A sliding bumper guard on a driverless cart needs a rail. The guard hangs on two bought plastic bushes with a 30.4 mm square bore. All positions are from the front face of the steel flange that carries the rail. At rest the bushes and the sleeve between them span 100 to 381 mm. When pushed, the guard slides back 100 mm to the flange.

A return spring pulls with up to 96 N on a 12 mm post under the rail, centred at 387 mm. The post has an M8 stud 12 mm long, and it also stops the guard at the front. The guard weighs about 3 kg, and a person may push it sideways with 100 N at its front end, 566 mm from the flange. The floor is dry and indoors. One per machine, 300 a year.

The bushes decide the section: 30 mm square, with 0.4 mm of play. I use solid bright S235 bar, sawn to 404 mm and welded to the flange. It comes straight and smooth enough to slide on.

The four edges of the end at the flange are bevelled 5 mm x 45° for the weld. The bushes clear the bar by only 0.2 mm a side, so a 5 mm fillet weld round a square end would stop the guard 5 mm short of its 100 mm. Lay the weld in the bevel and grind it flush with the bar. The 5 mm ring of weld has a section modulus of 3,600 mm³, and the sideways push below puts 16 MPa on it.

The sideways push bends it by 100 N x 566 mm = 57 N m at the flange. Over a section modulus of 4,500 mm³ that is 13 MPa, so strength is no issue. Solid bar earns its place at the post: an M8 thread 15 mm deep takes the 12 mm stud, which a thin tube wall could not. The thread is in the underside, 387 mm from the flange, and leaves 17 mm of bar beyond its centre. Blackening protects the bar without a paint layer that the bushes would scrape off.

The part in CadQuery (millimetres):

```python
"""Guard beam. The spring's anchor under its tip is also the guard's front stop.

x = 0 is the free tip, and the end welded to the flange's front face is at x = 403.65; z = 0 is the bar's middle.
"""

import math
import cadquery as cq

T6 = 6.35
PITCH = {3: 0.5, 4: 0.7, 5: 0.8, 6: 1, 8: 1.25, 10: 1.5, 12: 1.75, 16: 2}


def tan(degrees):
    return math.tan(math.radians(degrees))


WALL_X = -135  # the front wall stands back, to give the side guard its travel
POST_D = 12
BEAM = 30
BEAM_X = -545
SLEEVE_LENGTH = 275
GUARD_TRAVEL = 100
GUARD_BUSH = (3, 30, 30.4)
SLEEVE_X = WALL_X - T6 - GUARD_TRAVEL - GUARD_BUSH[0] - SLEEVE_LENGTH


def tap_section(d, depth):
    """A blind thread from the face at z inward, with its pilot hole and drill point, from the mouth to the axis."""
    pilot, floor = (d - PITCH[d]) / 2, depth + 3 * PITCH[d]
    return [(d / 2, 0), (d / 2, depth), (pilot, depth), (pilot, floor), (0, floor + pilot * tan(31))]


GUARD_ANCHOR_X = SLEEVE_X - GUARD_BUSH[0] - POST_D / 2

anchor_hole = (
    cq.Workplane("XZ", origin=(GUARD_ANCHOR_X - BEAM_X, 0, -BEAM / 2))
    .polyline([(0, 0), *tap_section(8, 15)])
    .close()
    .revolve(360, (0, 0, 0), (0, 1, 0))
)

beam = (
    cq.Workplane("XY")
    .box(WALL_X - T6 - BEAM_X, BEAM, BEAM, centered=(False, True, True))
    .faces(">X")
    .edges()
    .chamfer(5)  # for the weld, ground flush so that the rear bush reaches the flange
    .cut(anchor_hole)
)

result = beam
```
